- Sets the distance between a motor's rear bearing and its angle sensor's rotor, and passes on the clamping force of the shaft nut.
- Datum: rear face of the bearing's inner ring, which is 12 mm in the bore and 17.1 mm outside.
- The sensor rotor's front face belongs at 5.0 mm. Its bore is 10 mm, its outside 20.
- The shaft there is 9.98 mm.
- A fixed bore of 22 mm surrounds the place; nothing that turns may touch it, nor the bearing's outer ring.
- It turns at 6,000 rpm, at around 100 °C, closed in for years without care.
- 1,500 a year.

Length and squareness are what count here: a face out of square would tilt the sensor's rotor when the nut is tightened. The ring is turned from 303 stainless bar, with both faces square to the bore. The steel cuts well and needs no plating, which would alter the 5 mm length.

The outside is 15 mm. That covers the bearing's inner ring from its 12 mm bore outward, yet stays inside its 17.1 mm shoulder, so the spacer can't rub on the outer ring. To the fixed 22 mm bore there are 3.5 mm all round.

A bore of 10.1 mm slides over the 9.98 mm shaft by hand. Edges are broken by 0.3 mm, so no burr gets between the clamped faces.

The model, in FreeCAD:

```python
"""Resolver spacer."""

import FreeCAD as App
import Part
from FreeCAD import Vector

EDGE_BREAK = 0.3
REAR_BEARING, REAR_BEARING_AT = (12, 28, 8, 17.1), 169
SPRING_AT = REAR_BEARING_AT + REAR_BEARING[2]
RESOLVER_AT = 182
RESOLVER_BORE = 10
SPACER_D, SPACER_L, SPACER_PLAY = 15, RESOLVER_AT - SPRING_AT, 0.1
outside = SPACER_D
bore = RESOLVER_BORE + SPACER_PLAY
length = SPACER_L
edge = EDGE_BREAK

ring = Part.makeCylinder(outside / 2, length).cut(Part.makeCylinder(bore / 2, length))
if edge:
    ring = ring.makeChamfer(edge, [e for e in ring.Edges if isinstance(e.Curve, Part.Circle)])

result = ring
Part.show(result)
```
